- Keeps a small toy landing wheel on its post and lets it spin freely.
- The post has a plain plastic peg, 3 mm across and 4.3 mm long, standing on a flat face. After the first 3 mm it tapers toward its tip.
- The wheel is 8.6 mm across and 2.9 mm thick, with a bore of 5.2 mm. It runs beside the flat face.
- Nothing may stand out past the wheel's rim or far beyond the peg's end.
- Load: a finger that rolls the wheel or pulls it lightly sideways.
- Pushed on once by hand, without glue.
- Indoor use, 200,000 a year.

A barb on the peg would need a split peg and a deeper tool, so a pressed bush holds the wheel instead. It is moulded in ABS.

The barrel is 5 mm across, 0.2 mm less than the wheel's bore. It is 3.1 mm long and stands on the post's face, so the wheel keeps 0.2 mm of end play however hard the bush is pushed. A flange, 6.6 mm across and 1.2 mm thick, covers the bore and stays inside the wheel's rim.

The hole is 2.96 mm over the first 3 mm, tight on the straight part of the peg. Beyond that it is wider, because the peg tapers there and can't grip. Two tool pins, one from each side, meet at the step between the two bores. Parting under the flange keeps the seam off the surface that the wheel runs on.

CAD program (CadQuery, mm):

```python
"""Roller bush."""

import math
import cadquery as cq

DRAFT = 0.75  # degrees
PLAY = 0.2
TIGHT = 0.04
GRIP_L = 3  # length of a fit that has no draft
LEAD_IN = 0.3
ROLLER_W = 2.9
BUSH_D = 5
BUSH_FLANGE_D = 6.6
BUSH_FLANGE_T = 1.2
STUB_D = 3

flange_z = ROLLER_W + PLAY
top_z = flange_z + BUSH_FLANGE_T
bore_r = (STUB_D - TIGHT) / 2
relief_r = STUB_D / 2 + LEAD_IN

bush = (
    cq.Workplane("XZ")
    .polyline(
        [
            (bore_r + LEAD_IN, 0),
            (BUSH_D / 2, 0),
            (BUSH_D / 2, flange_z),
            (BUSH_FLANGE_D / 2, flange_z),
            (BUSH_FLANGE_D / 2 - BUSH_FLANGE_T * math.tan(math.radians(10)), top_z),
            (relief_r + (top_z - GRIP_L) * math.tan(math.radians(DRAFT)), top_z),
            (relief_r, GRIP_L),
            (bore_r, GRIP_L),
            (bore_r, LEAD_IN),
        ]
    )
    .close()
    .revolve(360, (0, 0), (0, 1))
)

result = bush
```
